A microswitch that starts a press's timer is mounted on this part, which must let a fitter shift it 3 mm either way from below the closed base. The switch is 10.3 mm thick with its lever at mid-thickness, and the moving arm meets that lever about 11 mm above the base board; its M3 screws, 14 mm long, sit at (−11.1, 5.15) and (11.1, −5.15) from the switch's centre. The board is 3 mm thick and has slots for M4 × 8 screws at (−11.1, −5.15) and (11.1, 5.15). Loads are a few newtons, and 400 are made a year.

Adjusting from below means the threads must be in this part, as nobody can hold a nut inside. A flat aluminium plate, 5052, is tapped for both pairs of screws.

Its thickness follows from the height: the switch lever lies 5.15 mm above its seat and has to be about 11 mm above the board, so the plate is 6 mm. That also gives the M4 screws 5 mm of thread without touching the switch, and the M3 screws 3.7 mm.

The two pairs lie on opposite diagonals and stay 10.3 mm apart. The outline, 34 × 22 mm with 3 mm corners, carries the whole 27.8 × 15.9 mm switch body. It is laser cut, then drilled and tapped.

The part in CadQuery (millimetres):

```python
"""Switch plate."""

import cadquery as cq

SWITCH_PLATE = (34, 22, 3)
SWITCH_PLATE_T = 6
SWITCH_SCREWS = [(-11.1, 5.15), (11.1, -5.15)]
PLATE_SCREWS = [(x, -y) for x, y in SWITCH_SCREWS]
length, width, radius = SWITCH_PLATE
thickness = SWITCH_PLATE_T
holes = [(3, SWITCH_SCREWS), (4, PLATE_SCREWS)]

part = (
    cq.Workplane("XY")
    .box(length, width, thickness, centered=(True, True, False))
    .edges("|Z")
    .fillet(radius)
)
for d, places in holes:
    part = part.faces(">Z").workplane(origin=(0, 0, 0)).pushPoints(places).hole(d)

result = part
```
